- Job: the outer edge of one half of a grill basket. Two of these pieces, one turned over on the other, hold four sausages between them.
- Datum: axis of the front edge at mid-width; x runs back, z out of the basket.
- Sausages 18 to 25 mm thick lie across at x = 34.3, 67.3, 100.3 and 133.3. They are squeezed lightly and kept apart.
- Shut, the front edges' axes are 9 mm apart, and the halves close toward the rear at 1.7° to each other.
- A loose hinge ring of 11.5 mm bore goes round both front edges, between y = ±13.4.
- Two 3.2 mm stainless wires at y = ±15 cross the outer side of the front and rear edges and are fixed there. They are straight up to x = 17 and again from x = 150.
- A locking collar sits from x = 177 back.
- Width: 95 mm at most.
- Load: 5 N of food, at 300 °C, with frequent washing.
- 200,000 a year.

One shape has to serve as both halves, so it is symmetrical about its long axis. It is a closed ring of cold-drawn 304 stainless wire, bent from coil. Stainless suits food, heat and washing, and welds to the crossing wires.

The hinge sets the wire: 11.5 mm of bore less 9 mm between axes leaves 2.5 mm, so 2.4 mm wire fits. The ring measures 170 × 83 mm outside, with its rear edge clear of the collar.

The end bars are straight for the hinge and the welds. Each side has four outward crests at the sausage positions. The dips between them reach inward so that the two halves touch there. The piece comes in two sizes, as no single pocket squeezes the whole range lightly. In the smaller, the crests rise 8.25 mm from the dips, which leaves about 16.5 mm for an 18 mm sausage. A 25 mm sausage would be squeezed there by 8.5 mm, a third of its thickness, so this size takes sausages up to 21.5 mm. The larger is for baskets that take thicker ones: crests 10 mm from the dips leave 20 mm. So no sausage in the range is squeezed by more than 5 mm between crests, 2.5 mm a side. The end bars and the dips are the same in both sizes, so the hinge and the welds are too, but the two halves of a basket must be of one size. The program builds the smaller, and the larger with THICK_SAUSAGES set to True. The whole wave climbs by half of the 1.7°, so front and rear pockets match.

Corners have an inside radius of one wire. The butt weld sits mid-way along the rear bar, 15 mm from either crossing wire.

The model, in CadQuery:

```python
"""Frame."""

from math import asin, atan2, cos, hypot, tan
import cadquery as cq

FRAME_WIRE = 2.4
GRID_LENGTH, GRID_WIDTH, CORNER_R = 170, 83, 3.6
BAR_SPAN, SIDE_SPAN = GRID_LENGTH - FRAME_WIRE, GRID_WIDTH - FRAME_WIRE
FRONT_LAND, REAR_LAND = 18, 10  # level runs of a side before its ramps to the outer crests
FRONT_GAP, REAR_GAP = 9, 4  # between the axes of the two frames' end bars, when shut
POCKETS, WAVE_PITCH = 4, 33
FIRST_CREST = (BAR_SPAN - (POCKETS - 1) * WAVE_PITCH) / 2
THICK_SAUSAGES = False  # True: the larger size, for sausages over 21.5 mm
POCKET, SIDE_CREST_R, SIDE_R = (20 if THICK_SAUSAGES else 16.5), 8, 6  # POCKET: the clear height between the shut sides
RAMP_R = 12  # the sides' ramps and outer crests are rounder
LID_TILT = asin((FRONT_GAP - REAR_GAP) / BAR_SPAN)


def wave(y, z, height, crest_r, trough_r):
    """Corners (x, y, z, bend radius) of one wavy run, whose troughs lie at z."""
    run, radii = WAVE_PITCH / 2, crest_r + trough_r
    flank = asin(radii / hypot(run, radii - height)) - atan2(radii - height, run)  # tangent to crest and trough
    low = z - trough_r * (1 / cos(flank) - 1)
    crest, trough = (low + run * tan(flank), crest_r), (low, trough_r)
    return [(FIRST_CREST + i * run, y, *(trough if i % 2 else crest)) for i in range(2 * POCKETS - 1)]


def both_sides(corners):
    return corners + [(x, -y, z, r) for x, y, z, r in reversed(corners)]


def frame_route():
    y = SIDE_SPAN / 2
    level = wave(y, (FRAME_WIRE - FRONT_GAP) / 2, POCKET / 2, SIDE_CREST_R, SIDE_R)
    first, *inner, last = [(x, y, z + x * tan(LID_TILT / 2), r) for x, y, z, r in level]  # each frame takes up half the tilt: the pockets are alike
    side = [(0, y, 0, CORNER_R), (FRONT_LAND, y, 0, RAMP_R), (*first[:3], RAMP_R), *inner,
            (*last[:3], RAMP_R), (BAR_SPAN - REAR_LAND, y, 0, RAMP_R), (BAR_SPAN, y, 0, CORNER_R)]
    butt = (BAR_SPAN, 0, 0, 0)  # the ring is butt welded midway between the ribs and dressed flush
    return both_sides([butt, *reversed(side)])


route = frame_route()
diameter = FRAME_WIRE

points = [cq.Vector(*corner[:3]) for corner in route]
edges = []
here = points[0]
for before, corner, after, (*_, radius) in zip(points, points[1:], points[2:], route[1:]):
    way_in, way_out = (corner - before).normalized(), (after - corner).normalized()
    lead = radius * tan(way_in.getAngle(way_out) / 2)
    bend_start, bend_end = corner - way_in * lead, corner + way_out * lead
    edges.append(cq.Edge.makeLine(here, bend_start))
    edges.append(cq.Edge.makeTangentArc(bend_start, way_in, bend_end))
    here = bend_end
edges.append(cq.Edge.makeLine(here, points[-1]))
path = cq.Wire.assembleEdges(edges)

result = (
    cq.Workplane(cq.Plane(origin=points[0], normal=points[1] - points[0]))
    .circle(diameter / 2)
    .sweep(path, transition="transformed")
)
```
